Between the post of a home exerciser and each swinging arm, the arm's pivot tube and its welds are in plain view about 1 m above the floor, and we want them hidden by a cover that swings with the arm. Measured from the arm's centre line toward the post, the arm is a 38.1 mm round tube standing square to the pivot, the pivot tube is 25.4 mm across and ends at 86.6 mm, and a bearing flange 28 mm across is pressed against that end afterwards. On the arm's far side a round cap 62 mm across meets the cover at the centre line; the cover carries no load, and 40,000 a year are needed.

The cover is a cup, open toward the arm, moulded in black ABS with a 2.5 mm wall. At its mouth it is 62 mm across, to match the cap that it meets. It narrows by about 3 mm over its length, so it leaves the mould without slides.

It needs no screws. A 25.9 mm hole in its end slips over the pivot tube, and the 28 mm bearing flange, pressed in later, is too large to pass through that hole. The cup is 86.4 mm long, 0.2 mm short of the tube's end, so it is held without being clamped.

Two round notches in the mouth straddle the arm. They are cut to 39.3 mm for the 38.1 mm tube, which lets the cup reach the centre line and makes it turn with the arm. The end's edge is rounded to 4 mm, since hands pass close to it.

The part in OpenSCAD (millimetres):

```openscad
// Axle cover.

$fn = 96;

THIN_WALL = 2.5;
TRACK_Y = 122;
AXLE_TUBE = [25.4, 1.6];
ARM_TUBE = [38.1, 1.4];
ARM_HUB_SPAN = [35.4, 157];
AXLE_COVER_R = 31;

AXLE_COVER = [TRACK_Y - ARM_HUB_SPAN[0] - 0.2, 4];
bore = AXLE_TUBE[0] + 0.5;
eps = 0.01;

// Slightly tapered body with a rounded top edge; "below" extends it under z = 0.
module axle_body(length, end_r, inset, below = 0) {
    r = AXLE_COVER_R - inset;
    h = length - inset;
    fillet_r = end_r - inset;
    slope = length / 55 / h;

    // Centre of the arc tangent to the top and the tapered side
    fillet_z = h - fillet_r;
    fillet_x = r - slope * fillet_z - fillet_r * sqrt(1 + slope * slope);

    rotate_extrude()
        hull() {
            polygon([[0, -below], [r, -below], [r, 0], [0, h]]);
            translate([fillet_x, fillet_z])
                circle(r = fillet_r);
        }
}

module arm_notch() {
    translate([0, 0, -0.4])
        rotate([90, 0, 0])
            cylinder(d = ARM_TUBE[0] + 1.2, h = 70, center = true);
}

module axle_cover(size) {
    difference() {
        axle_body(size[0], size[1], 0);
        axle_body(size[0], size[1], THIN_WALL, below = eps);
        cylinder(d = bore, h = 400, center = true);
        arm_notch();
    }
}

axle_cover(AXLE_COVER);
```
